In each finger of a robot hand a rigid tie makes the middle joint bend with the knuckle. It joins a 3.96 mm steel axle in the palm to a 2.96 mm axle in the finger, 26.6 mm apart, and runs in a slot 5.2 mm wide. A jolt on the fingertip pulls it with 560 N. Two other axles come close; from the larger eye, with the second number along the tie and the first square to it toward the palm, a 3 mm axle stands at (-4.1, 20.1) when the finger is straight and a 5 mm axle at (4.8, 4.7) when it is closed. The joints are open, dry and lightly greased. Yearly quantity: 160.

Neither obstacle leaves running clearance beside a plain bar with two round ends, so the outline is hollowed. A hollow of 3.2 mm radius goes round the 5 mm axle in the fist and one of 2.6 mm round the 3 mm axle when the finger is straight. The waist between them still keeps the line of pull inside the metal.

Width is 5 mm, for 0.1 mm of play on each side. The thinnest wall is 0.89 mm, on the palm side of the larger eye, whose radius is 2.9 mm round a 4.02 mm bore. With half the pull it sees 280 / (0.89 × 5) = 63 MPa. Milled 7075 takes that easily.

There is no room for bushes where the walls are 1 mm or less. The eyes run directly on the steel axles and the link is hard anodised, with 0.02 mm added to the reamed bores for the coating. Outer edges have a 0.3 mm chamfer.

The model, in build123d:

```python
"""Knuckle link."""

import math
from build123d import *

EDGE = 0.3  # chamfer of the outer edges
COAT_ROOM = 0.02  # in the eyes of the links, which are hard anodised after reaming
LINK_WIDTH = 5
FOOT_AXLE = (4, 2.5, 5.5, 0.6, 2)
JOINT_AXLE = (3, 2, 4.5, 0.5, 1.5)
KNUCKLE_LINK_LENGTH = 26.6
KNUCKLE_LINK = [(0, 0, 2.9), (5, 5, -3.2), (0, KNUCKLE_LINK_LENGTH, 2.5), (-5, 20.3, -2.6), (-5.6, 9, 2), (-4.3, -1.4, 0.7)]


def belt(circles):
    """The outline that runs anticlockwise round circles (u, v, radius)."""
    ways = [math.atan2(b[1] - a[1], b[0] - a[0]) - math.asin((b[2] - a[2]) / math.dist(a[:2], b[:2])) for a, b in zip(circles, circles[1:] + circles[:1])]
    arcs = []
    for (u, v, r), before, after in zip(circles, ways[-1:] + ways, ways):
        sweep = (after - before) % math.tau if r >= 0 else -((before - after) % math.tau)
        arcs.append([(u + r * math.sin(before + sweep * k / 2), v - r * math.cos(before + sweep * k / 2)) for k in range(3)])
    with BuildSketch() as sketch:
        with BuildLine():
            for arc, following in zip(arcs, arcs[1:] + arcs[:1]):
                if math.dist(arc[0], arc[1]) > 1e-6:
                    ThreePointArc(*arc)
                Line(arc[2], following[0])
        make_face()
    return sketch.sketch


def side(x):
    """The plane at x; u and v are y and z, and it extrudes toward +x."""
    return Plane.YZ.offset(x)


def across(*points, x=0):
    return [Pos(x, *p) * Rot(0, 90, 0) for p in points]


def flank_edges(part, width):
    return [e for f in part.faces().filter_by(Plane.YZ) if abs(abs(f.center().X) - width / 2) < 1e-4 for e in f.outer_wire().edges()]


outline = KNUCKLE_LINK
length = KNUCKLE_LINK_LENGTH
first_bore = FOOT_AXLE[0]
second_bore = JOINT_AXLE[0]

with BuildPart() as part:
    extrude(side(0) * belt(outline), amount=LINK_WIDTH / 2, both=True)
    chamfer(flank_edges(part, LINK_WIDTH), EDGE)
    for z, bore in ((0, first_bore), (length, second_bore)):
        with Locations(across((0, z))):
            Hole((bore + COAT_ROOM) / 2)

result = part.part
```
